Along a router's base, a cable chain must lie and roll in a straight guide, which also carries the connector box. 40 are needed a year.

Datum: the end at the box, x 0, the rest at negative x; y 0 on the centre line.

- Chain: 167.5 mm wide and 38 high. Its rolling bend reaches x -2504 in normal travel. Its fixed end is bolted through the guide at x -450, y ±35, with M5.
- Three hangers, with M5 threads at x -380, -1220 and -2060, y ±35. The chain rolls over two of these places.
- Connector box: 167 mm wide, standing inside the guide, with M4 screws from above at x -30 and -160, y ±60. It weighs about 10 kg.
- Chain and cables weigh about 5 kg per metre.
- Dusty shop; fitters handle the ends.

A stock channel already has the shape: a flat floor with two sides that keep the chain in line. The 177.8 x 38.1 mm size in 6063, with 4.76 mm walls, is 168.3 inside, which would leave the chain 0.8 mm of play. The box fits between the same walls. But a stock channel this wide may come about 1 mm narrower, 167.3 inside, and then the 167.5 mm chain would jam. So the sides are milled inside to 171.5 mm apart, over the full length and down to the floor. That gives the chain 4 mm of play and leaves the sides about 3.1 mm thick.

It is sawn to 2530 mm, so the bend stays over the floor through all normal travel. The hanger screws are countersunk, because the chain would catch on raised heads. At the chain's fixed end the holes are plain, for bolts with nuts underneath. The box's screws find M4 threads in the floor itself.

Between hangers 840 mm apart, 50 N per metre bends the milled channel by 5wL⁴/384EI = 0.06 mm. The box, 285 mm past the last hanger, sinks about 0.5 mm, so three hangers are enough. The sawn ends are dressed by 0.4 mm for the fitters' hands, the milled edges are deburred, and the channel is anodised.

The part in FreeCAD (millimetres):

```python
"""Y tray. x = 0 is the end with the connector box."""

import FreeCAD as App
import Part
from FreeCAD import Vector

TRAY_H = 38.1
TRAY_WALL = 4.76
TRAY_SCREW_PITCH = 70
Y_TRAY_W = 177.8
Y_TRAY_INSIDE = 171.5  # milled, as a stock channel may come too narrow for the chain
Y_TRAY_X = (150, 2680)
Y_ARM_X = (620, 1460, 2300)
Y_FIXED_X = 2230
BOX_SCREW_X = (-160, -30)
BOX_SCREW_Y = (-60, 60)
THREADS = {3: (0.5, 2.5, 3.4, 6.5), 4: (0.7, 3.3, 4.5, 8), 5: (0.8, 4.2, 5.5, 10), 6: (1, 5, 6.6, 11), 8: (1.25, 6.8, 9, 15), 10: (1.5, 8.5, 11, 18)}
EDGE_BREAK = 0.4  # on cut edges that a hand meets


def row(count, pitch):
    """Evenly spaced places about 0."""
    return [(k - (count - 1) / 2) * pitch for k in range(count)]


def drill(part, points, d, depth):
    """Holes down from points; a thread that runs through has its major diameter."""
    return part.cut([Part.makeCylinder(d / 2, depth, Vector(x, y, z - depth)) for x, y, z in points])


def clear(part, points, m, depth):
    return drill(part, points, THREADS[m][2], depth)


def lead_in(part, points, d, size):
    return part.cut([Part.makeCone(d / 2, d / 2 + size, size, Vector(x, y, z - size)) for x, y, z in points])


def countersink(part, points, m, depth):
    """For ISO 10642 heads."""
    part = clear(part, points, m, depth)
    return lead_in(part, points, THREADS[m][2], (2.24 * m - THREADS[m][2]) / 2)


def break_edges(part):
    """Chamfers the rims of a section's ends."""
    return part.makeChamfer(EDGE_BREAK, [e for e in part.Edges if e.BoundBox.XLength < 1])


def mirrored(half):
    """A whole outline from its right half."""
    return [*half, *[(-a, b) for a, b in reversed(half)]]


def tray(width, inside, ends, arms, fixed_end):
    """A channel along x, screwed to its arms; a chain's fixed end is bolted through it."""
    across = row(2, TRAY_SCREW_PITCH)
    corners = mirrored([(width / 2, 0), (width / 2, TRAY_H), (inside / 2, TRAY_H), (inside / 2, TRAY_WALL)])
    section = Part.Face(Part.makePolygon([Vector(ends[0], y, z) for y, z in [*corners, corners[0]]]))
    part = section.extrude(Vector(ends[1] - ends[0], 0, 0))
    part = break_edges(part)
    part = countersink(part, [(x, y, TRAY_WALL) for x in arms for y in across], 5, TRAY_WALL)
    return clear(part, [(fixed_end, y, TRAY_WALL) for y in across], 5, TRAY_WALL)


end = Y_TRAY_X[1]
part = tray(Y_TRAY_W, Y_TRAY_INSIDE, (Y_TRAY_X[0] - end, 0), [x - end for x in Y_ARM_X], Y_FIXED_X - end)
part = drill(part, [(x, y, TRAY_WALL) for x in BOX_SCREW_X for y in BOX_SCREW_Y], 4, TRAY_WALL)

result = part
Part.show(result)
```
